A thumb button on a gauge needs a guide through the frame's wall. Datum is the wall's outer face, outward positive.

- Wall: cast iron, 6.0 mm thick, with a 6.5 mm H7 hole. Behind it is an open cavity that must stay dry.
- Button: steel plunger, 3.94 mm across. A clip on it must come to rest at -10.0. A shoulder on it rests at +10.5 and must be stopped after 4.0 mm of inward travel.
- Rubber bellows: its cuff, 7.8 mm in the bore, needs a seat from 0 to 1.5. Further out its folds narrow to 6.1 mm inside and must not rub.
- Loads: 10 N inward from the thumb, about 4 N outward from the returning clip.
- It is never taken out. 1,500 a year.

The steel plunger runs without regular oiling, so the guide is brass, C360, turned from bar. Its 4 mm H7 bore is 16.5 mm long, about four diameters, which keeps the button from jamming under an off-centre thumb.

Both ends are stops. The inner one lies at -10.0 for the clip and the outer one at +6.48 for the shoulder. Only the 6 mm in the wall is tight, at 6.52 mm across: a plain land goes in first and takes the sealant, and a straight knurl follows. The 6 mm pilot ahead of it lines the tube up before the press bites.

An 8.4 mm collar, 1.5 mm long, rests on the wall. It takes the thumb's 10 N directly and is also the bellows' seat, gripping the cuff with 0.6 mm of stretch. Beyond it the nose drops to 5.4 mm, 0.35 mm clear of the folds all round.

CAD program (OpenSCAD, mm):

```openscad
// Guide tube.

$fn = 96;

STROKE = 2;
// the button pushes a lever in the cavity: centres of its round ends, from its pivot, which set the button's travel PUSH
TOE = [-STROKE / 2, 10];
HEEL = [8, -19.5];
SWING = 2 * atan(-TOE[0] / TOE[1]);
PUSH = round(100 * (HEEL[0] * (1 - cos(SWING)) - HEEL[1] * sin(SWING))) / 100;
BUTTON_H = 2.6;
BUTTON_OUT = 14.6;
GUIDE_D = 4;
TUBE_D = 6.5;
TUBE_TIGHT = 0.02;
TUBE_IN = 10;
TUBE_NOSE_D = 5.4;
TUBE_PILOT_D = 6;
TUBE_GRIP = 6;  // only the part in the frame's wall is tight
BOOT_SEAT_D = 8.4;  // on tube and button
BOOT_SEAT_L = 1.5;
BOOT_L = BUTTON_OUT - BUTTON_H;
TUBE_OUT = BOOT_L - BOOT_SEAT_L - PUSH;
BREAK = 0.3;

module tube() {
    rotate_extrude()
        polygon([
            [GUIDE_D / 2, -TUBE_IN],
            [TUBE_PILOT_D / 2 - BREAK, -TUBE_IN],
            [TUBE_PILOT_D / 2, -TUBE_IN + BREAK],
            [TUBE_PILOT_D / 2, -TUBE_GRIP - 1],
            [(TUBE_D + TUBE_TIGHT) / 2, -TUBE_GRIP],  // a plain land goes in first, then a straight knurl
            [(TUBE_D + TUBE_TIGHT) / 2, 0],
            [BOOT_SEAT_D / 2, 0],
            [BOOT_SEAT_D / 2, BOOT_SEAT_L - BREAK],
            [BOOT_SEAT_D / 2 - BREAK, BOOT_SEAT_L],
            [TUBE_NOSE_D / 2, BOOT_SEAT_L],
            [TUBE_NOSE_D / 2, TUBE_OUT],
            [GUIDE_D / 2, TUBE_OUT],
        ]);
}

tube();
```
